The front wheels of a small robot vacuum sit in a turret that swivels without end. This is its upper half. Origin: where the swivel axis (z, up) crosses the axle (x), in mm.

- Axle: 2.5 diameter, held half in this part and half in a lower cap. The wheels' hubs begin at x ±11.6.
- The cap meets it at z 0. It has lugs at y ±13 with 3.8 sinks, 0.65 deep, and 2.6 holes for 2.3 x 6 tapping screws, whose heads bear at z -1.6.
- Inside, a 15.8-diameter bevel gear reaches z 6.3; a pinion's end face runs at x 9.8.
- A 3 mm drive shaft comes down the swivel axis.
- The gearbox above has a 6.1 bore from z 8.5 to 14.8, in a 9 mm boss.
- A flat ABS roof at z 12.1 must rest on the turret with 1.5 N. The swivel should drag with about 5 mN m, dry.
- Everything turns inside a 22.5 radius.
- Shaft torque reaches 150 mN m at stall.
- 200,000 a year.

The drag sets the bearing. With friction of about 0.32 between dry nylon and ABS, 1.5 N must act at 5 / (1.5 x 0.32) = 10.4 mm. So a ring of 10.5 mm mean radius rises from the roof to z 12.1. Its 1 mm face gives 66 mm2, or 0.02 MPa, so wear should be slow.

The weight stays on that ring. A separate 6 mm sleeve only guides: it turns in the gearbox's bore, and the drive shaft turns inside it with 0.12 mm of play over 7.3 mm.

The box is 22.8 mm wide, which leaves 0.2 to each wheel hub, and rounded to a 16 mm radius fore and aft. Its 1.4 mm walls leave 0.2 to the pinion's face. Parting it at the axle makes both bearing seats open half-rounds, and the axle is laid in complete with its wheels. Two bosses with 3.7 mm spigots locate the cap and take its screws. PA6 is tough and slides well, and one moulding holds it all.

CAD program (CadQuery, mm):

```python
"""Turret body. Here z counts from the floor, 11 mm below the axle; x and y count from the swivel axis."""

import math
import cadquery as cq

WALL = 1.0
DRAFT = 1.0
SLIM = 0.6  # draft on posts, ribs and bores
PILOT = 1.8
BOSS = 4.6
SPIGOT_D = 3.7
SPIGOT_H = 0.6
RUN = 0.12  # play of a steel shaft in a moulded bore
ROOF_Z = 24.1
WHEEL_D = 22
AXLE_Z = WHEEL_D / 2
AXLE_D = 2.5
TURRET_R = 16
TURRET_W = 22.8
TURRET_WALL = 1.4
TURRET_TOP_Z = 18.8
TURRET_SCREW_Y = 13
SLEEVE_D = 6
SLEEVE_Z = 24.7
THRUST_R, THRUST_Z = 10.5, ROOF_Z - WALL  # the ring on which the flat ABS roof rests
MAIN_SHAFT_D = 3
CENTRE = [(0, 0)]


def lean(height, draft=DRAFT):
    return height * math.tan(math.radians(draft))


TURRET_SCREWS = [(0, -TURRET_SCREW_Y), (0, TURRET_SCREW_Y)]


def turned(profile, at=CENTRE):
    """Revolves the corners (r, z) about each upright axis."""
    solid = cq.Workplane("XZ").polyline(profile).close().revolve(360, (0, 0), (0, 1)).val()
    return cq.Workplane("XY").pushPoints(at).eachpoint(lambda loc: solid.moved(loc))


def rod(d, z0, z1, at=CENTRE, draft=0):
    """A round boss or hole of diameter d at z0, which narrows toward z1 by its draft."""
    return turned([(0, z0), (d / 2, z0), (d / 2 - lean(abs(z1 - z0), draft), z1), (0, z1)], at)


def bore(d, mouth, end, at=CENTRE, lead=0.3, draft=0):
    """A hole with a lead-in at its mouth; d is its size at half depth."""
    taper = lean(abs(end - mouth) / 2, draft)
    return turned(
        [
            (0, mouth),
            (d / 2 + taper + lead, mouth),
            (d / 2 + taper, mouth + math.copysign(lead, end - mouth)),
            (d / 2 - taper, end),
            (0, end),
        ],
        at,
    )


def turret_block(inset, z0, z1):
    """The round turret with two flat sides, which narrows toward z1."""
    flats = (
        cq.Workplane("XY", origin=(0, 0, z0))
        .rect(TURRET_W - 2 * inset, 2 * TURRET_R + 1)
        .extrude(z1 - z0, taper=DRAFT)
    )
    return rod(2 * (TURRET_R - inset), z0, z1, draft=DRAFT).intersect(flats)


def axle_seat(side):
    return (
        cq.Workplane("YZ", origin=(side * (TURRET_W - TURRET_WALL) / 2, 0, AXLE_Z))
        .circle((AXLE_D + RUN) / 2)
        .extrude((TURRET_WALL + 1) / 2, both=True)
    )


roof = TURRET_TOP_Z - TURRET_WALL
body = (
    turret_block(0, AXLE_Z, TURRET_TOP_Z)
    .cut(turret_block(TURRET_WALL, AXLE_Z, roof))
    .union(rod(BOSS, AXLE_Z, roof, TURRET_SCREWS, -SLIM))
    .union(rod(SPIGOT_D, AXLE_Z, AXLE_Z - SPIGOT_H, TURRET_SCREWS))
    .cut(bore(PILOT, AXLE_Z - SPIGOT_H, roof, TURRET_SCREWS, 0.15))
)
# The ring carries the robot's front by the flat roof that rests on it; it runs dry, and its friction is the swivel's drag
body = body.union(
    turned(
        [
            (THRUST_R - 0.6, TURRET_TOP_Z),
            (THRUST_R + 0.6, TURRET_TOP_Z),
            (THRUST_R + 0.5, THRUST_Z),
            (THRUST_R - 0.5, THRUST_Z),
        ]
    )
)
body = (
    body.union(rod(SLEEVE_D, TURRET_TOP_Z, SLEEVE_Z, draft=SLIM))
    .cut(bore(MAIN_SHAFT_D + RUN, SLEEVE_Z, roof))
    .cut(axle_seat(-1))
    .cut(axle_seat(1))
)

result = body
```
